Cords hanging behind a rack can brush down across a breaker's toggle and cut off a server. Design the piece that prevents this, one per breaker, 12,000 a year.

Datum: the breaker's centre on the outside of a 1.5 mm steel panel. The breaker's nose is 19 wide and 33 high and stands 2 mm proud. The handle is 10 mm wide, pivots 5 mm behind the panel face and reaches 20 mm from its pivot. It swings 30° either side of straight out, and up is on. A finger must still reach it from below.

The breaker's upper M3 pan screw, head 5.6 mm, is 26.2 mm above centre and may be shared. The panel also has a free 3.6 mm hole 6 mm to each side of that screw. Outlet flanges begin 20.25 mm either side of centre. Dry indoor air.

With the breaker on, the handle's tip stands 12.9 mm out and 11.4 mm up. I put a roof above it, its underside at 19 mm, reaching 13 mm out, with a cheek down each side and nothing below. The cheeks are 16 mm apart inside, 3 mm clear of the handle each side, and their lower front corners are rounded to 4 mm so cords slide off. Cover at the tip is only 0.1 mm, so it needs a trial with real cords.

A foot turned up from the roof lies on the panel under the shared screw. One screw alone would let the guard swing, so two 3 mm pegs, 1 mm high, drop into the free holes and limit it to about 3°.

The quantity justifies a progressive die, which half-shears the pegs from the 2 mm DC01 itself. A 14 mm neck between foot and cheeks keeps the bends apart. The part is then powder coated.

The part in CadQuery (millimetres):

```python
"""Handle guard. Origin on the outlet face at the breaker's middle."""

import cadquery as cq

M3_CLEAR = 3.6
BREAKER_SCREWS = 52.4
GUARD_T, GUARD_R, GUARD_W, GUARD_OUT, GUARD_ROOF, GUARD_CHEEK, CHEEK_R = 2, 1, 20, 13, 21, 11, 4
FOOT_W, FOOT_L, FOOT_R = 18, 10, 1
FOOT_RISE, CHEEK_FROM = 3.5, 5.5  # the relief between foot and cheeks
PEG_D, PEG_H, PEG_PITCH = 3, 1, 12  # half-sheared pegs keep the guard from turning on its screw

outer = GUARD_R + GUARD_T

hood_inside = (
    cq.Workplane("XY", origin=(0, GUARD_ROOF - GUARD_T - GUARD_CHEEK, CHEEK_FROM))
    .rect(GUARD_W - 2 * GUARD_T, 2 * GUARD_CHEEK)
    .extrude(GUARD_OUT - CHEEK_FROM)
    .edges("|Z")
    .fillet(GUARD_R)
)
hood = (
    cq.Workplane("XY", origin=(0, GUARD_ROOF - GUARD_CHEEK / 2, CHEEK_FROM))
    .rect(GUARD_W, GUARD_CHEEK)
    .extrude(GUARD_OUT - CHEEK_FROM)
    .edges("|Z and >Y")
    .fillet(outer)
    .cut(hood_inside)
    .edges("|X")
    .edges("<Y")
    .edges(">Z")
    .fillet(CHEEK_R)
)

foot_inside = (
    cq.Workplane("XY", origin=(0, GUARD_ROOF, GUARD_T))
    .box(FOOT_W, 2 * FOOT_L, 2 * FOOT_RISE, centered=(True, False, False))
    .edges("|X")
    .fillet(GUARD_R)
)
foot = (
    cq.Workplane("XY", origin=(0, GUARD_ROOF - GUARD_T, 0))
    .box(FOOT_W, FOOT_L + GUARD_T, FOOT_RISE, centered=(True, False, False))
    .edges("|X and <Y and <Z")
    .fillet(outer)
    .cut(foot_inside)
    .edges("|Z and >Y")
    .fillet(FOOT_R)
)

neck = cq.Workplane("XY", origin=(0, GUARD_ROOF - GUARD_T / 2, FOOT_RISE)).box(
    GUARD_W - 2 * outer, GUARD_T, CHEEK_FROM - FOOT_RISE, centered=(True, True, False)
)

guard = (
    hood.union(neck)
    .union(foot)
    .copyWorkplane(cq.Workplane("XY", origin=(0, BREAKER_SCREWS / 2, GUARD_T)))
    .circle(M3_CLEAR / 2)
    .cutBlind(-GUARD_T)
    .rarray(PEG_PITCH, 1, 2, 1)
    .circle(PEG_D / 2)
    .extrude(-(GUARD_T + PEG_H))
    .rarray(PEG_PITCH, 1, 2, 1)
    .circle(PEG_D / 2)
    .cutBlind(-PEG_H)
)

result = guard
```
